This case encloses a small pressure gauge on the front of an air regulator. The gauge is soldered and calibrated in the open, so the case must go on afterwards from behind, over the socket.

Distances run forward from the rear faces of the movement's two posts. These stand 11 mm above and below the axis and are tapped M3. The brass socket, a 14 mm hexagon with corners left and right, runs from 13 mm behind to 1.2 mm ahead; the case must not turn on it. The movement is Ø32 and the dial, ending at 18 mm, Ø35.6.

A plastic window snaps on from the front and is turned by hand. It has a Ø40.2 bore, four barbs reaching in to Ø39.1 with their front faces at 19.9 mm, and a sill at 21.5 mm. A 38 × 1 O-ring under the sill supplies the friction.

The case holds no pressure. Workshop air, −5 to 60 °C. Yearly need: 60,000.

A thin round cup with one open end is a drawn part. I use 0.8 mm DC01 steel, painted against rust. The blank is about 1.8 times the cup's diameter, near the limit for a single draw, so it takes two. The heel has a 2 mm inside radius, 2.5 times the thickness, so the sheet does not tear there.

The cup is Ø37.8 outside, which leaves 0.3 mm around the dial.

Its floor is pierced with a hexagon 14.3 mm across flats. That passes over the socket from behind and then keys the case to it. Two Ø3.4 holes take M3 screws into the movement's posts.

At the front the edge turns outward to a Ø40 lip. The window's barbs hook behind it by 0.45 mm at any angle, so the window can turn but not come off. The lip's front face lies 0.82 mm from the window's sill. That squeezes the 1 mm O-ring by 18%, which holds the window where it is set.

The part in build123d (millimetres):

```python
"""Gauge case. +Z runs forward and +Y up; the rear faces of the movement's posts lie at Z = 47.8 (CASE_FLOOR)."""

from math import cos, radians, sin
from build123d import *

CASE_LIP = 20
CASE_R, CASE_T, CASE_Z, CASE_TOP = 18.9, 0.8, 47, 68.5
CASE_HEEL, CASE_FLARE, CASE_FLOOR = 2.8, 0.8, CASE_Z + CASE_T
CASE_SCREWS = [(0, -11), (0, 11)]
M3_CLEAR = 3.4
SOCKET_AF = 14
CUT = Mode.SUBTRACT


def polar(radius, degrees):
    return radius * cos(radians(degrees)), radius * sin(radians(degrees))


def level(z):
    return Plane.XY.offset(z)


def outline(points):
    """A closed outline; a third number rounds that corner."""
    with BuildSketch() as sketch:
        Polygon(*[p[:2] for p in points], align=None)
        for x, y, radius in (p for p in points if len(p) == 3):
            fillet(sketch.vertices().sort_by_distance((x, y, 0))[0], radius)
    return sketch.sketch


def turned(points, mode=Mode.ADD, at=Pos(), arc=360):
    """Revolves (radius, height) points about the Z axis of a place."""
    return revolve(at * (Plane.XZ * outline(points)), Axis.Z.located(at), arc, mode=mode)


CASE_HEXAGON = [polar((SOCKET_AF / 2 + 0.15) / cos(radians(30)), angle) for angle in range(0, 360, 60)]  # keys the case to the socket

inner = CASE_R - CASE_T
with BuildPart() as case:
    turned([(0, CASE_Z), (CASE_R, CASE_Z, CASE_HEEL), (CASE_R, CASE_TOP - CASE_T, CASE_FLARE), (CASE_LIP, CASE_TOP - CASE_T),
            (CASE_LIP, CASE_TOP), (inner, CASE_TOP, CASE_FLARE + CASE_T), (inner, CASE_FLOOR, CASE_HEEL - CASE_T), (0, CASE_FLOOR)])
    with BuildSketch(level(CASE_Z)):
        add(outline(CASE_HEXAGON))
        with Locations(CASE_SCREWS):
            Circle(M3_CLEAR / 2)
    extrude(amount=CASE_T, mode=CUT)

result = case.part
```
